- The soft sealing edge of a hand-operated diaphragm valve for high-purity gas. A metal foil is pressed on it to shut the line.
- Datum: the floor of its pocket in the steel body, z = 0, toward the foil positive.
- The pocket is 11.5 mm across and 2 mm deep. A 7.5 mm gas inlet opens in its floor.
- Above the pocket stands a thin steel collar, from z = 2 to 3. Once the seat is in, a punch leans the collar's top inward by 0.3 mm all round.
- The shut foil is a dome of 60 mm radius, bulging toward the seat, with its lowest point at z = 3.46 on the axis. It must never touch the collar.
- Gas at 10 bar, 15 bar proof, comes from the inlet and may creep under the seat. Flow: 150 standard l/min.
- 120 a year, never replaced separately.

The foil can't be allowed to seal on steel, so it needs a plastic edge that keeps its shape. PCTFE creeps less than PTFE. The ring is turned from rod, sealing face first; 120 a year wouldn't pay for a mould.

Its 7.5 mm bore continues the inlet. At that diameter the shut foil lies at 3.46 + 0.12 = 3.58 mm. The seat is 3.68 mm high, so the foil presses 0.1 mm into the edge of the bore. The seat then stands 0.68 mm proud of the collar.

The foot is 11.58 mm across, a press fit of 0.08 mm. Above z = 2 it tapers to 10.98 mm, which makes a shoulder for the leaning collar to hold. If gas at 15 bar gets beneath, it lifts the ring with 1.5 × π × (11.5² − 7.5²) / 4 = 90 N. Over a shoulder 0.3 mm wide that is 90 / (π × 11.2 × 0.3) = 8.5 MPa. A press fit alone could let go.

The part in CadQuery (millimetres):

```python
"""Large valve seat.

Heights are from the axis of the valve's ports: the pocket's floor, z = 0 in the brief, lies here at z = 16.5.
"""

import math
import cadquery as cq


class RIM_BEAD:
    h = 0.5


class LARGE_VALVE:
    inlet = 7.5
    seat = 11.5
    dome = 1
    crown = 60
    turn = 450


class VALVE:
    land = 20
    floor = 18.5
    preload = 0.1


VALVE_FACE = VALVE.land - RIM_BEAD.h


class VALVE_SEAT:
    bottom = 16.5
    edge = 0.3
    squeeze = 0.1  # about 1 N m on the handwheel squeezes it so far


SEAT_STAKE = 0.3  # a coned punch leans the collar in so far, over the seat's shoulder
PLASTIC_PRESS = 0.08


class VALVE_STEM:
    class thread:
        d = 8
        p = 0.75


def valve_stroke(size):
    return size.turn / 360 * VALVE_STEM.thread.p


def open_z(size):
    """The wetted face of the open diaphragm."""
    return VALVE.land + size.dome - VALVE.preload


def crown_rise(size, d):
    """How far the shut foil's dome has risen from its lowest point at a diameter."""
    return size.crown - math.sqrt(size.crown ** 2 - d * d / 4)


size = LARGE_VALVE

top = open_z(size) - valve_stroke(size) + crown_rise(size, size.inlet) + VALVE_SEAT.squeeze
foot = size.seat + PLASTIC_PRESS
neck = foot - 2 * SEAT_STAKE

seat = (
    cq.Workplane("XZ")
    .polyline([
        (size.inlet / 2, VALVE_SEAT.bottom),
        (foot / 2 - VALVE_SEAT.edge, VALVE_SEAT.bottom),
        (foot / 2, VALVE_SEAT.bottom + VALVE_SEAT.edge),
        (foot / 2, VALVE.floor),
        (neck / 2, VALVE_FACE),
        (neck / 2, top - VALVE_SEAT.edge),
        (neck / 2 - VALVE_SEAT.edge, top),
        (size.inlet / 2, top),
    ])
    .close()
    .revolve(360, (0, 0, 0), (0, 1, 0))
)

result = seat
```
